The palm of a small robot's gripper: it houses the grip motor and carries the finger links. Datum: centre of the front face; x across, y up, z ahead.
- Back at z −38.5, on a flange 62 x 41 with M2.5 threads at (±27.5, ±15).
- Four link pins, 4 mm, parallel to y, at x ±21, z 16 and x ±9, z 36. The links are 19 high.
- Motor 16 across, from inside: face at z −4.5, pilot 7.4, M2 threads at x ±6. Its 5 mm spindle comes out in front and must be sealed.
- A nut on the spindle drives the links with up to 700 N.
- Payload 2.3 kg, 125 mm ahead.
- Motor driver inside, 22 x 16 x 6.
- Camera hood on top (y 20.5): M2.5 screws at x ±26, z −24.5, which reach 4 mm into the body; cable at x 0, z −33.
- Hosed down; 100 a year.

Spindle thrust and link pins pull against each other, so I keep both in one piece: a box with two cheeks ahead of it, milled from 6061. The force then closes inside the part.

The cheeks are 8.3 mm thick and stand 19.4 mm apart, which leaves the links 0.4 mm. All four pin holes run through both cheeks in one line. The nut puts 350 N on each side, and every pin bears on 16.6 mm of metal.

The box is hollowed from the back to walls of 1.7 mm, with 1 mm in the sunk side panels. The front stays 4.5 mm thick for the motor's pilot; the same bore, 3.4 mm deep, holds an O-ring round the spindle.

Solid corners take four long screws from the front. The payload's 22.6 N × 0.1635 m = 3.7 N m puts about 60 N on each of the upper two, across 30 mm. The hood's threads also lie in these corners, away from the hollow. Tapped 5 mm deep, they break into the long screws' holes about 4 mm down, so the hood's screws must reach no deeper than their 4 mm, or they block the long ones.

CAD program (CadQuery, mm):

```python
"""Gripper body."""

import cadquery as cq

POCKET_R = 6.5
HAND_WIDTH, HAND_HEIGHT, HAND_CORNER, HAND_WALL = 62, 41, 3, 1.7
GRIPPER_LENGTH = 38.5
SIDE_PANEL, SIDE_PANEL_DEPTH, SIDE_PANEL_RIM = (1.2, 17), 0.7, 2
GRIPPER_SCREWS, GRIPPER_SCREW_SEAT = [(x, y) for x in (-27.5, 27.5) for y in (-15, 15)], 2.8
CRANK_PIVOT = (21, 16)
GUIDE_PIVOT = (9, 36)
GRIPPER_FRONT = 4.5
SPINDLE_GLAND = (7.4, 3.4)
PALM_GAP = 19.4
PALM_HEIGHT = 36
HOOD_FRONT = -11
HOOD_LENGTH = 27
HOOD_SCREW_X = 26
COARSE = {2: 0.4, 2.5: 0.45, 3: 0.5, 4: 0.7, 5: 0.8, 6: 1}
CLEARANCE = {2: 2.4, 2.5: 2.9, 3: 3.4, 4: 4.5, 5: 5.5, 6: 6.6}
CAP_HEAD = {2: 3.8, 2.5: 4.5, 3: 5.5, 4: 7}


def both(half):
    return -half, half


def block(width, height, length, r):
    """A block along Z from the back of the box, with upright corners of radius r."""
    return (
        cq.Workplane("XY", origin=(0, 0, -GRIPPER_LENGTH))
        .rect(width, height)
        .extrude(length)
        .edges("|Z")
        .fillet(r)
    )


def tap(at, d, depth):
    """A blind tapped hole along -Y; the core hole runs two pitches further."""
    core, end = d - COARSE[d], depth + 2 * COARSE[d]
    return (
        cq.Workplane("XY", origin=at)
        .polyline([(0, 0), (d / 2, 0), (d / 2, -depth), (core / 2, -depth), (core / 2, -end), (0, -end - 0.3 * core)])
        .close()
        .revolve(360, (0, 0), (0, 1))
    )


def hand_box(room, front):
    """A box along Z with two sunk panels on each side, open at the back between four corner bosses."""
    low, high = SIDE_PANEL
    bottom, top = -GRIPPER_LENGTH + SIDE_PANEL_RIM, -front
    panels = (
        cq.Workplane("YZ", origin=(HAND_WIDTH / 2 - SIDE_PANEL_DEPTH, 0, (bottom + top) / 2))
        .pushPoints([(y, 0) for y in both((low + high) / 2)])
        .rect(high - low, top - bottom)
        .extrude(5)
        .edges("|X")
        .fillet(3.3)
    )
    return (
        block(HAND_WIDTH, HAND_HEIGHT, GRIPPER_LENGTH, HAND_CORNER)
        .cut(block(HAND_WIDTH - 2 * HAND_WALL, 26, room, POCKET_R))
        .cut(block(45, HAND_HEIGHT - 2 * HAND_WALL, room, POCKET_R))
        .cut(panels)
        .cut(panels.mirror("YZ"))
    )


def make_gripper_body():
    """The box's front is z = 0; two cheeks ahead of it carry the links."""
    cheeks = (
        cq.Workplane("XZ")
        .polyline([(28, -1), (28, 20), (13, 43), (-13, 43), (-28, 20), (-28, -1)])
        .close()
        .extrude(PALM_HEIGHT / 2, both=True)
        .edges("|Y")
        .edges("not <Z")
        .fillet(6)
    )
    gap = cq.Workplane("XY").box(2 * HAND_WIDTH, PALM_GAP, 50, centered=(True, True, False))
    pivots = (
        cq.Workplane("XZ")
        .pushPoints([(s * x, z) for s in (-1, 1) for x, z in (CRANK_PIVOT, GUIDE_PIVOT)])
        .circle(2)
        .extrude(PALM_HEIGHT / 2, both=True)
    )
    body = hand_box(GRIPPER_LENGTH - GRIPPER_FRONT, GRIPPER_SCREW_SEAT + 0.7).union(cheeks).cut(gap).cut(pivots)

    screw_heads = (
        cq.Workplane("XY", origin=(0, 0, -GRIPPER_SCREW_SEAT))
        .pushPoints(GRIPPER_SCREWS)
        .circle((CAP_HEAD[2.5] + 0.5) / 2)
        .extrude(50)
    )
    # the motor's pilot, and an O-ring 5 x 1.5 on the spindle's shank
    gland = (
        cq.Workplane("XY", origin=(0, 0, -GRIPPER_FRONT))
        .circle(SPINDLE_GLAND[0] / 2)
        .extrude(SPINDLE_GLAND[1])
    )
    front = cq.Workplane("XY")
    body = (
        body.cut(screw_heads)
        .copyWorkplane(front)
        .pushPoints(GRIPPER_SCREWS)
        .hole(CLEARANCE[2.5], GRIPPER_LENGTH)
        .copyWorkplane(front)
        .pushPoints([(0, 0)])
        .hole(5.3, GRIPPER_FRONT)
        .cut(gland)
        # ISO 10642 heads
        .copyWorkplane(front)
        .pushPoints([(x, 0) for x in both(6)])
        .cskHole(CLEARANCE[2], 2.24 * 2, 90, GRIPPER_FRONT)
    )

    hood_pin = (
        cq.Workplane("XZ", origin=(0, HAND_HEIGHT / 2, HOOD_FRONT - HOOD_LENGTH + 5))
        .circle(4.5 / 2)
        .extrude(3)
    )
    body = body.cut(hood_pin)
    for x in both(HOOD_SCREW_X):
        body = body.cut(tap((x, HAND_HEIGHT / 2, HOOD_FRONT - HOOD_LENGTH / 2), 2.5, 5))
    return body


result = make_gripper_body()
```
